The rudder on our drone's lower fin hangs on two hinge blocks, and something inside the fin has to hold them. The blocks' middles are 302 mm apart; take the lower one as datum. Each has a round tenon of 4.8 mm, 8 mm long, pointing forward.

The piece stands between the fin's two skins just ahead of the blocks. The skins close toward the rear: the gap is about 12 mm wide 6 mm ahead of the blocks and would be 10.7 mm at their faces, but the left skin ends about 2 mm ahead of those and the right one 1 mm. The tenons sit about 5 mm from the left skin's inner face. Below, a metal bar ends 6.5 mm under the datum; above, the fin's inside is free for at least 10 mm past the upper block.

If the servo stalls, its rod loads the upper block with about 220 N fore and aft. It gets damp in there. 60 a year.

A long, thin strip glued on both edges and drilled twice is a job for solid wood. I saw it from straight-grained spruce, which is light and bonds well to skins and blocks. Bare, it would swell and rot in the damp, so its faces and ends get two thin coats of epoxy before it goes in, sanded dull where the blocks and the bar are glued on; the glue, spread over the whole of the long edges, seals those and the holes.

It is 6 mm thick, and the tenons go right through. Each then has a glue area of 3.14 x 5 x 6 = 94 mm², so a stalled servo's 220 N gives 2.3 MPa in shear, before the glue on the block's face helps. The holes are 5 mm, which leaves 0.1 mm of glue round the tenon and at least 2 mm of wood on either side.

The strip stands square to the left skin, so its left edge is square. Its right edge is bevelled by 12.6° to the closing right skin, so the glue line is even as far back as the skins reach. The strip is 318.5 mm long: it ends on the bar below, and runs 10 mm past the middle of the upper block.

The model, in FreeCAD:

```python
"""Rudder web. x runs up the strip from its middle, which is 152.75 above the lower hinge block's; y points to the right skin, z forward."""

import math

import FreeCAD as App
import Part
from FreeCAD import Vector

FILLED = 0.19
EDGE = 0.75  # half thickness of a trailing edge
WING_WALL = 1.4
FIN_SECTION = (0.0535, 0.3, 0.7)
KEEL_ROWS = [(0, 2458, 2640, 1), (100, 2362, 2615, 1), (180, 2282, 2595, 1), (280, 2165, 2570, 1), (360, 2055, 2550, 1), (420, 1980, 2535, 1)]
HEEL_GAP = 1.5
FLAP_CHORD = 46
FLAP_NOSE = 5.85
FLAP_GAP = 1
HINGE_BLOCK = 10
HINGE_BACK = 8
HINGE_WEB_T = 6
HINGE_TENON = (5, 8, 0.5)
RUDDER_FOOT = 40
RUDDER_LENGTH = 290


def sin(degrees):
    return math.sin(math.radians(degrees))


def cos(degrees):
    return math.cos(math.radians(degrees))


def faired(rows, x):
    """The row at x, on curves that pass through the given rows and never overshoot them."""
    k = min(max(sum(r[0] <= x for r in rows) - 1, 0), len(rows) - 2)
    step = rows[k + 1][0] - rows[k][0]
    t, out = (x - rows[k][0]) / step, []
    for i in range(1, len(rows[0])):
        rates = [(rows[j + 1][i] - rows[j][i]) / (rows[j + 1][0] - rows[j][0]) for j in (max(k - 1, 0), k, min(k + 1, len(rows) - 2))]
        p, q = (2 * a * b / (a + b) * step if a * b > 0 else 0 for a, b in zip(rates, rates[1:]))
        out.append((1 + 2 * t) * (1 - t) ** 2 * rows[k][i] + t * (1 - t) ** 2 * p + t * t * (3 - 2 * t) * rows[k + 1][i] + t * t * (t - 1) * q)
    return out


def steepness(rows, x):
    """For each column, how much thicker a wall is across the section than square to the surface."""
    return [math.hypot(1, b - a) for a, b in zip(faired(rows, x - 0.5), faired(rows, x + 0.5))]


def steps(a, b, count):
    return [a + (b - a) * k / count for k in range(count + 1)]


def skin_height(rows, shape, x, y, wall=0):
    """Height of a wing's or fin's skin over its chord plane; with a wall, of the skin's inner face."""
    nose, tail, share = faired(rows, x)
    chord, (high, peak, straight) = tail - nose, shape
    bend = high * share / ((straight - peak) * (2 - straight - peak))

    def outer(d):
        s = max(d, 0) / chord
        if s < peak:
            return (EDGE + high * share * chord) * (1 - (1 - s / peak) ** 2) ** 0.56
        return EDGE + chord * (high * share - bend * (s - peak) ** 2 if s < straight else 2 * bend * (straight - peak) * (1 - s))
    sweep = steepness(rows, x)[0]
    return min(outer(y - nose + wall * sweep * sin(a)) - wall * cos(a) for a in range(-90, 30, 6)) if wall else outer(y - nose)


def hinge_place(rows, shape, x):
    """The hinge of a control surface, opposite the trailing edge's point at x; shape is the section on its servo's side."""
    high, peak, straight = shape
    near, far = (Vector(x + u, faired(rows, x + u)[1], -EDGE) for u in (45, 90))
    tail = near * 2 - far
    along = far - near
    along.normalize()
    slope = 2 * high / (2 - straight - peak) / along.x
    aft = Vector(0, 0, 1).cross(along) + Vector(0, 0, slope)
    aft.normalize()
    up = along.cross(aft)
    return App.Placement(tail - aft * FLAP_CHORD + up * FLAP_NOSE, App.Rotation(along, aft, up))


def flap_span(length):
    return length + 2 * (HINGE_BLOCK + FLAP_GAP)


RUDDER_HINGE = hinge_place(KEEL_ROWS, FIN_SECTION, RUDDER_FOOT)


def web_edges(inner, place, stations):
    """The upper and lower edge of a flat piece that stands between two skins. inner(up, x, y) is a skin's inner face."""
    rise = place.Rotation.multVec(Vector(0, 1, 0)).z

    def meets(up, s):
        t = 0
        for _ in range(4):
            p = place.multVec(Vector(s, t, 0))
            t += (inner(up, p.x, p.y) - p.z) / rise
        return t
    return [[(s, meets(up, s)) for s in stations] for up in (1, -1)]


def hinge_web(hinge, start, end, length, count):
    """The strip that so many control surfaces of that length hang on: its place, its length, and where their blocks' tenons enter it."""
    middle = (start + end) / 2
    tenons = [k * flap_span(length) + x - middle for k in range(count) for x in (HINGE_BLOCK / 2, flap_span(length) - HINGE_BLOCK / 2)]
    place = hinge * App.Placement(Vector(middle, -HINGE_BACK - HINGE_WEB_T / 2, 0), App.Rotation(Vector(1, 0, 0), 90))
    return place, end - start, [(x, HINGE_TENON[2]) for x in tenons]


RUDDER_WEB = hinge_web(RUDDER_HINGE, -HEEL_GAP, flap_span(RUDDER_LENGTH) + 5, RUDDER_LENGTH, 1)


def bevelled_strip(inner, place, length, tenons):
    """A strip whose long edges follow both skins."""
    front, back = ([(up * min(up * t for _, t in edge), face)
                    for up, edge in zip((1, -1), web_edges(inner, place * App.Placement(Vector(0, 0, face), App.Rotation()), steps(-length / 2, length / 2, 10)))]
                   for face in (HINGE_WEB_T / 2, -HINGE_WEB_T / 2))
    corners = [Vector(-length / 2, y, z) for y, z in [*front, *back[::-1]]]
    strip = Part.Face(Part.makePolygon(corners + corners[:1])).extrude(Vector(length, 0, 0))
    holes = [Part.makeCylinder(HINGE_TENON[0] / 2, 2 * HINGE_WEB_T, Vector(x, y, -HINGE_WEB_T)) for x, y in tenons]
    return strip.cut(holes)


# Faces and ends get two thin coats of epoxy before it goes in; glue seals the long edges and the holes
result = bevelled_strip(lambda up, x, y: up * skin_height(KEEL_ROWS, FIN_SECTION, x, y, WING_WALL + FILLED), *RUDDER_WEB)
Part.show(result)
```
